The middle section of a model-car servo's housing joins two covers, carries motor and position sensor, and holds the lower ends of the gear shafts; 50,000 are needed a year, for use in splashes and vibration. Measured from the centre of the base, the covers meet it at z = 4.4 and 25.4 mm, the upper one 40.8 x 20.1 mm outside; the 16 mm motor has its face at x = -9.8, z = 20.5, and its pinion meshes with a 15.4 mm wheel at x = -0.8, z = 23.4 to 24.4, while bushes of 5.5 mm at x = -0.8 and 3.5 mm at x = -9.8 end at z = 23.35 and 27.65. At x = 10.2 a 3 mm sensor shaft rises through a bearing of 6 mm bore, z = 24.9 to 27.4, which pushes sideways with 241 N at stall. Four 2 mm screws at x = ±17.9, y = ±7.55 pass through into the upper cover, and two of 1.7 mm at x = 3.2, y = ±7.8 come down from it. The circuit board, 15 mm wide, lies below the motor at z = 2.5 to 3.3; its lead leaves by a rubber strain relief in a notch 7 mm wide and 2.6 mm high, at the foot of the +x end wall.

One piece has to place three shaft lines, so I mould it in PA6-GF30, cored from both ends with 0.6° of draft. A deck at z = 21.2 to 23 divides gears from motor.

The bearing slides on a hollow 5.99 mm post. At its root, 241 N x 1.25 mm over a section modulus of 19 mm³ gives 16 MPa. A coned pedestal and ribs spread that load into deck and walls.

The small bush must stand above the motor pinion, so a tower, 6.8 mm at its foot, covers the pinion. The wheel reaches in through a window, whose roof slopes at 15° so that the wheel can be tilted in under the bush.

A half-round cradle steadies the motor. The upper lip is 0.8 mm high, but 2.6 mm at the motor end, where it lines up the cover before the pins enter their bushes.

CAD program (FreeCAD, mm):

```python
"""Middle case."""

import math

import FreeCAD as App
import Part
from FreeCAD import Vector


class Teeth:
    def __init__(self, module, count, shift, thinned=0.02, topped=0, angle=20):
        self.module, self.count, self.shift = module, count, shift
        self.thinned, self.topped, self.angle = thinned, topped, angle


LENGTH = 40.8
WIDTH = 20.1
CORNER = 0.7
LOW_SEAM, SEAM = 4.4, 25.4
DRAFT = 0.6
CASE_SCREW_X, CASE_SCREW_Y = 17.9, 7.55
CASE_CLEAR_D = 2.1
TOP_SCREW_X, TOP_SCREW_Y = 3.2, 7.8
TOP_CLEAR_D, SMALL_PILOT_D, SMALL_PILOT_DEEP, SMALL_BOSS_D = 1.8, 1.4, 5.4, 3.6
STRUT_THICK, STRUT_PITCH = 1.1, 3.2  # of the upper cover's two struts beside each top screw: they stand on the seam, and the lip is cut away for them
POT_SCREW_LENGTH = 4
MOTOR_SCREW_D = 1.6
SHIFT = 0.4
MOTOR_PINION, FIRST_WHEEL = Teeth(0.3, 10, SHIFT, topped=0.05), Teeth(0.3, 50, -SHIFT, 0.06)
THIRD_PINION, OUTPUT_WHEEL = Teeth(0.5, 11, SHIFT), Teeth(0.5, 33, -SHIFT)
FIRST_FACE = 1
GEAR_GAP = 0.5
RIM_GAP = 0.3
THRUST_PLAY = 0.05
CROWN_HIGH = 4.8
CROWN_ROOF = 2
OUTPUT_X = 10.2
CENTRE_X = OUTPUT_X - OUTPUT_WHEEL.module * (OUTPUT_WHEEL.count + THIRD_PINION.count) / 2
MOTOR_X = CENTRE_X - FIRST_WHEEL.module * (FIRST_WHEEL.count + MOTOR_PINION.count) / 2
FLOOR = 23  # of the gear room
FIRST_Z = FLOOR + 0.4
SECOND_Z = FIRST_Z + FIRST_FACE + GEAR_GAP
SECOND_PINION_Z = SECOND_Z + CROWN_HIGH - CROWN_ROOF
CENTRE_BUSH_D = 5.5
SMALL_BUSH_D = 3.5
BUSH_LENGTH = 2
BUSH_PRESS = 0.04
BUSH_PROUD = 0.1
LOW_BUSH_Z = FIRST_Z - THRUST_PLAY - BUSH_LENGTH
TOWER_BUSH_Z = SECOND_PINION_Z - THRUST_PLAY - BUSH_LENGTH
TOWER_TOP = TOWER_BUSH_Z + BUSH_LENGTH - BUSH_PROUD
BEARING_BORE = 6
BEARING_WIDTH = 2.5
LOW_BEARING_Z = SECOND_Z
BEARING_SLIP = 0.01
POST_D = BEARING_BORE - BEARING_SLIP
CORD, GROOVE_WIDTH, GROOVE_DEEP, SEAL_CORNER = 0.5, 0.6, 0.4, 1.55
WALL = 1.2
BLEND = 0.4
LIP_THICK = 1
LIP_HIGH = 0.8
LOW_LIP_HIGH = 0.6
LIP_PLAY = 0.05
PILOT_HIGH, PILOT_END_X = 2.6, -6  # at the motor end the lip stands higher, and lines the top up before the pins enter their bushes
TOP_WALL, LOW_WALL, TOP_CORNER_R, LOW_CORNER_R = 1.15, 1.1, 1.9, 2.1
DECK_UNDER, CRADLE_Z, CRADLE_WALL, CRADLE_END_X = FLOOR - 1.8, 13.5, 1.1, -4.6
TOWER_D, TOWER_DRAFT, PINION_ROOM_D, WINDOW_TOP, WINDOW_X = 6.8, 3, 4.4, FIRST_Z + FIRST_FACE + RIM_GAP, 1
TILT = 15  # the first gear slides in under the tower at this angle, and the window's roof slopes with it
PEDESTAL_D, PEDESTAL_FOOT_D, POST_RIB_ANGLES, POST_RIB_TOP = 7.2, 10.5, (-90, -45, 0, 45, 90), LOW_BEARING_Z - 0.4
SEAT_PLAY, SNUG, SEAT_LEAD = 0.1, 0.02, 0.3
MOTOR_ROOM_D = 16.3
BOARD_RIB_Y, BOARD_RIB_THICK, FINGER_LENGTH, POT_RIB_LENGTH, POT_RIB_HIGH = 5.7, 1.4, 1.2, 6, 2.5
MOTOR_D = 16
MOTOR_LENGTH = 17
MOTOR_FACE = DECK_UNDER - 0.7
MOTOR_BOSS_D = 5
MOTOR_BOSS_HIGH = 1.1
MOTOR_SCREW_Y = 5.5
POT_SIDE = 11
POT_HIGH = 5
POT_BUSH_D = 4
POT_BUSH_HIGH = 2.2
POT_SHAFT_D = 3
POT_EAR_X = -7.6
POT_EAR_THICK = 0.8
BOARD_WIDTH = 15
BOARD_THICK = 0.8
BOARD_TOP = MOTOR_FACE - MOTOR_LENGTH - 0.2
BOARD_Z = BOARD_TOP - BOARD_THICK
BOARD_NOTCH_Y = 6.5
NOTCH_WIDTH = 7
NOTCH_HIGH = 2.6
CASE_SCREWS = [(sx * CASE_SCREW_X, sy * CASE_SCREW_Y) for sx in (-1, 1) for sy in (-1, 1)]
TOP_SCREWS = [(TOP_SCREW_X, side * TOP_SCREW_Y) for side in (-1, 1)]
MOTOR_SCREWS = [(MOTOR_X, side * MOTOR_SCREW_Y) for side in (-1, 1)]
LOW_INSET = (SEAM - LOW_SEAM) * math.tan(math.radians(DRAFT))  # the case is this much smaller, each side, at the lower seam
END_WALL_X = LENGTH / 2 - LOW_INSET - LOW_WALL
POT_SCREW_X, POT_UNDER = OUTPUT_X + POT_EAR_X, DECK_UNDER - POT_HIGH


def polygon(points):
    return Part.Face(Part.makePolygon(points + points[:1]))


def oblong(length, width, corner=0, at=(0, 0), z=0):
    """The outline of a rectangle, with round corners if asked for."""
    quadrants = [(1, 1), (-1, 1), (-1, -1), (1, -1)]
    x, y = length / 2 - corner, width / 2 - corner
    centres = [Vector(at[0] + sx * x, at[1] + sy * y, z) for sx, sy in quadrants]
    if not corner:
        return Part.makePolygon(centres + centres[:1])
    arcs = [Part.makeCircle(corner, centre, Vector(0, 0, 1), 90 * i, 90 * i + 90) for i, centre in enumerate(centres)]
    edges = []
    for i, arc in enumerate(arcs):
        following = arcs[(i + 1) % 4]
        edges += [arc, Part.makeLine(arc.valueAt(arc.LastParameter), following.valueAt(following.FirstParameter))]
    return Part.Wire(edges)


def drafted(length, width, start, end, corner=0, at=(0, 0)):
    """An oblong drawn from one height to another; it narrows on the way by the draft."""
    lean = abs(end - start) * math.tan(math.radians(DRAFT))
    tip_corner = corner - lean if corner else 0
    return Part.makeLoft([
        oblong(length, width, corner, at, start),
        oblong(length - 2 * lean, width - 2 * lean, tip_corner, at, end),
    ], True, True)


def peg(places, diameter, start, end, draft=DRAFT):
    """Round bosses or core pins, narrowing from start to end."""
    tip = diameter / 2 - abs(end - start) * math.tan(math.radians(draft))
    low, high = (diameter / 2, tip) if end > start else (tip, diameter / 2)
    pegs = []
    for x, y in places:
        base = Vector(x, y, min(start, end))
        if draft:
            pegs.append(Part.makeCone(low, high, abs(end - start), base))
        else:
            pegs.append(Part.makeCylinder(low, abs(end - start), base))
    return pegs[0] if len(pegs) == 1 else Part.makeCompound(pegs)


def tip_d(teeth):
    return teeth.module * (teeth.count + 2 + 2 * (teeth.shift - teeth.topped))


def turned(profile, place=(0, 0)):
    """A blank turned about z from its half section, (radius, height)."""
    section = polygon([Vector(r, 0, z) for r, z in profile])
    blank = section.revolve(Vector(0, 0, 0), Vector(0, 0, 1), 360)
    return blank.translated(Vector(place[0], place[1], 0))


def across(profile, reach):
    """A section, (x, height), extruded this far to each side of the middle."""
    return polygon([Vector(x, -reach, z) for x, z in profile]).extrude(Vector(0, 2 * reach, 0))


def seat(place, diameter, start, end):
    """A round seat without draft, with a lead-in at start."""
    radius, lead = diameter / 2, math.copysign(SEAT_LEAD, end - start)
    return turned([(0, start), (radius + SEAT_LEAD / 2, start), (radius, start + lead), (radius, end), (0, end)], place)


def room_outline(inset, corner_r, z):
    """The inside of the case: a rectangle less the four screw bosses."""
    x, y = LENGTH / 2 - inset, WIDTH / 2 - inset
    near_x, near_y = CASE_SCREW_X - corner_r, CASE_SCREW_Y - corner_r
    slant = corner_r * math.sqrt(0.5)
    edges, last, first = [], None, None
    for sx, sy in ((1, 1), (-1, 1), (-1, -1), (1, -1)):
        # round about each long screw, and open toward its corner of the case
        points = [Vector(sx * px, sy * py, z) for px, py in (
            (x, near_y), (CASE_SCREW_X, near_y), (CASE_SCREW_X - slant, CASE_SCREW_Y - slant), (near_x, CASE_SCREW_Y), (near_x, y))]
        if sx != sy:
            points.reverse()
        if last is None:
            first = points[0]
        else:
            edges.append(Part.makeLine(last, points[0]))
        edges += [Part.makeLine(points[0], points[1]), Part.Arc(*points[1:4]).toShape(), Part.makeLine(points[3], points[4])]
        last = points[4]
    edges.append(Part.makeLine(last, first))
    return Part.Wire(edges)


def room(inset, corner_r, start, end, blend=0):
    """That outline, drawn from one height to another and narrowing by the draft; blend rounds the rim of its far end."""
    lean = abs(end - start) * math.tan(math.radians(DRAFT))
    prism = Part.makeLoft([room_outline(inset, corner_r, start), room_outline(inset + lean, corner_r + lean, end)], True, True)
    if blend:
        prism = prism.makeFillet(blend, [e for e in prism.Edges if abs(e.CenterOfMass.z - end) < 1e-4])
    return prism


def seal_line(out, z):
    """The path of a seam ring, outside the four long screws."""
    radius = SEAL_CORNER + out
    return oblong(2 * (CASE_SCREW_X + radius), 2 * (CASE_SCREW_Y + radius), radius, z=z)


def seal_groove(z):
    outer, inner = [Part.Face(seal_line(out, z)).extrude(Vector(0, 0, GROOVE_DEEP)) for out in (GROOVE_WIDTH - CORD / 2, -CORD / 2)]
    return outer.cut(inner)


def tower():
    """Carries the second gear's lower bush over the motor pinion."""
    return peg([(MOTOR_X, 0)], TOWER_D, FLOOR, TOWER_TOP, TOWER_DRAFT)


def through_deck():
    """What is cored from below through the gear room's floor."""
    roof = WINDOW_TOP + TOWER_D * math.tan(math.radians(TILT))
    # the window through which the first wheel reaches the motor pinion
    window = peg([(MOTOR_X, 0)], TOWER_D + 2 * (FLOOR - MOTOR_FACE) * math.tan(math.radians(TOWER_DRAFT)), MOTOR_FACE, roof, TOWER_DRAFT)
    mouth = MOTOR_X + WINDOW_X
    window = window.common(across([(mouth - 0.05, MOTOR_FACE), (mouth + TOWER_D, MOTOR_FACE), (mouth + TOWER_D, roof), (mouth, WINDOW_TOP)], TOWER_D))
    return window.multiFuse([
        peg([(MOTOR_X, 0)], PINION_ROOM_D, MOTOR_FACE, WINDOW_TOP),
        seat((MOTOR_X, 0), MOTOR_BOSS_D + SNUG, MOTOR_FACE, MOTOR_FACE + MOTOR_BOSS_HIGH + 0.2),
        peg(MOTOR_SCREWS, MOTOR_SCREW_D + 0.2, MOTOR_FACE, FLOOR, 0),
        seat((OUTPUT_X, 0), POT_BUSH_D + SNUG, DECK_UNDER, DECK_UNDER + POT_BUSH_HIGH + 0.1),
        peg([(OUTPUT_X, 0)], POT_SHAFT_D + 0.3, DECK_UNDER, LOW_BEARING_Z + BEARING_WIDTH),
        peg(CASE_SCREWS, CASE_CLEAR_D + 2 * LOW_INSET, LOW_SEAM, SEAM),
    ]).removeSplitter()


def low_room():
    """The room under the deck for motor, potentiometer and board."""
    hollow = room(LOW_INSET + LOW_WALL, LOW_CORNER_R, LOW_SEAM, DECK_UNDER, blend=BLEND)
    # the pad that the motor is screwed to, and the half ring that cradles it
    pad = peg([(MOTOR_X, 0)], MOTOR_D + 2 * CRADLE_WALL + 0.4, DECK_UNDER, CRADLE_Z)
    pad = pad.fuse(drafted(LENGTH, 2 * WIDTH, DECK_UNDER, CRADLE_Z, at=(CRADLE_END_X - LENGTH / 2, 0))).removeSplitter()
    pad = pad.cut(drafted(LENGTH, 3 * WIDTH, CRADLE_Z, MOTOR_FACE, at=(MOTOR_X - LENGTH / 2, 0)))
    hollow = hollow.cut(pad)
    hollow = hollow.fuse(peg([(MOTOR_X, 0)], MOTOR_ROOM_D, CRADLE_Z, MOTOR_FACE)).removeSplitter()
    # bosses for the top screws and the potentiometer's screw
    for x, y in TOP_SCREWS:
        hollow = hollow.cut(drafted(SMALL_BOSS_D, 2 * SMALL_BOSS_D, DECK_UNDER, FLOOR - SMALL_PILOT_DEEP - 0.9,
                                    SMALL_BOSS_D / 2 - 0.1, (x, y + math.copysign(SMALL_BOSS_D / 2, y))))
    hollow = hollow.cut(peg([(POT_SCREW_X, 0)], SMALL_BOSS_D, DECK_UNDER, POT_UNDER + POT_EAR_THICK))
    hollow = hollow.fuse(peg([(POT_SCREW_X, 0)], SMALL_PILOT_D, POT_UNDER + POT_EAR_THICK, POT_UNDER + POT_SCREW_LENGTH + 0.2)).removeSplitter()
    # ribs that clock the potentiometer
    for side in (-1, 1):
        hollow = hollow.cut(drafted(POT_RIB_LENGTH, 1, DECK_UNDER, DECK_UNDER - POT_RIB_HIGH,
                                    at=(OUTPUT_X, side * (POT_SIDE / 2 + SEAT_PLAY + 0.5))))
    return hollow.fuse(drafted(4, NOTCH_WIDTH, LOW_SEAM, LOW_SEAM + NOTCH_HIGH, at=(END_WALL_X, 0))).removeSplitter()


def board_rib():
    """A web that braces the deck beside the post. Its end bears on the board, and its finger enters the board's notch."""
    wall_y, lip_top, edge_y, finger_y = WIDTH / 2 - 0.6, LOW_SEAM + LOW_LIP_HIGH + 0.2, BOARD_WIDTH / 2, BOARD_NOTCH_Y + 0.05
    tip, foot_y = BOARD_TOP - FINGER_LENGTH, BOARD_RIB_Y + 0.2
    profile = [(BOARD_RIB_Y, DECK_UNDER), (foot_y, BOARD_TOP), (finger_y, BOARD_TOP), (finger_y, BOARD_Z), (finger_y + SEAT_LEAD, tip),
               (edge_y, tip), (edge_y + 0.05, lip_top), (wall_y, lip_top), (wall_y, DECK_UNDER)]
    rib = polygon([Vector(-BOARD_RIB_THICK, y, z) for y, z in profile]).extrude(Vector(2 * BOARD_RIB_THICK, 0, 0))
    return rib.common(drafted(BOARD_RIB_THICK, 2 * WIDTH, DECK_UNDER, tip))


def round_post(shape, angles):
    """Copies of a shape, turned about the output axis."""
    return [shape.rotated(Vector(0, 0, 0), Vector(0, 0, 1), angle).translated(Vector(OUTPUT_X, 0, 0)) for angle in angles]


def pedestal():
    """Carries the post of the lower bearing. Ribs tie it to the walls."""
    foot = turned([(0, FLOOR), (PEDESTAL_FOOT_D / 2, FLOOR), (PEDESTAL_D / 2, LOW_BEARING_Z - 0.2), (PEDESTAL_D / 2, LOW_BEARING_Z), (0, LOW_BEARING_Z)],
                  (OUTPUT_X, 0))
    reach = WIDTH / 2 - 1.5
    rib = drafted(reach, WALL, FLOOR, POST_RIB_TOP, at=(reach / 2, 0))
    return foot.multiFuse(round_post(rib, POST_RIB_ANGLES)).removeSplitter()


lip_inset, lip_corner = TOP_WALL + LIP_PLAY, TOP_CORNER_R + LIP_PLAY
case = drafted(LENGTH, WIDTH, SEAM, LOW_SEAM, CORNER)
# the seam ring lies in a groove that opens upward, stretched round the foot of the lip
case = case.cut(seal_groove(SEAM - GROOVE_DEEP))
case = case.fuse(room(lip_inset, lip_corner, SEAM, SEAM + PILOT_HIGH, blend=BLEND)).removeSplitter()
case = case.cut(room(lip_inset + LIP_THICK, lip_corner + LIP_THICK, SEAM + PILOT_HIGH, FLOOR))
case = case.cut(across([(PILOT_END_X, SEAM + PILOT_HIGH), (PILOT_END_X + 1, SEAM + LIP_HIGH), (LENGTH, SEAM + LIP_HIGH), (LENGTH, SEAM + PILOT_HIGH)], WIDTH))
strut_room = STRUT_PITCH + STRUT_THICK + 0.2
for x, y in TOP_SCREWS:
    case = case.cut(Part.makeBox(strut_room, 3, LIP_HIGH, Vector(x - strut_room / 2, y - 1.5, SEAM)))
case = case.cut(peg(TOP_SCREWS, TOP_CLEAR_D, FLOOR, SEAM, 0))
case = case.cut(peg(TOP_SCREWS, SMALL_PILOT_D, FLOOR, FLOOR - SMALL_PILOT_DEEP))
case = case.fuse(pedestal()).removeSplitter()
# pedestal and walls give way to the first wheel
case = case.cut(peg([(CENTRE_X, 0)], tip_d(FIRST_WHEEL) + 2 * RIM_GAP, FLOOR, SEAM + LIP_HIGH, 0))
case = case.fuse(tower()).removeSplitter()
post_top = LOW_BEARING_Z + BEARING_WIDTH - 0.1
post = turned([(0, LOW_BEARING_Z), (POST_D / 2, LOW_BEARING_Z), (POST_D / 2, post_top - 0.3), (POST_D / 2 - 0.2, post_top), (0, post_top)], (OUTPUT_X, 0))
case = case.fuse(post).removeSplitter()
case = case.cut(low_room())
case = case.cut(through_deck())
for rib in round_post(board_rib(), (0, 180)):
    case = case.fuse(rib).removeSplitter()
# a boss round the centre bush, and the seats of the two lower bushes
case = case.fuse(peg([(CENTRE_X, 0)], CENTRE_BUSH_D + 2 * WALL, DECK_UNDER, MOTOR_FACE)).removeSplitter()
case = case.fuse(peg([(CENTRE_X, 0)], CENTRE_BUSH_D + 2 * WALL, FLOOR, LOW_BUSH_Z + BUSH_LENGTH - BUSH_PROUD)).removeSplitter()
case = case.cut(peg([(CENTRE_X, 0)], CENTRE_BUSH_D - BUSH_PRESS, FIRST_Z, LOW_BUSH_Z, 0))
case = case.cut(peg([(MOTOR_X, 0)], SMALL_BUSH_D - BUSH_PRESS, TOWER_TOP, TOWER_BUSH_Z, 0))

result = case.removeSplitter()
Part.show(result)
```
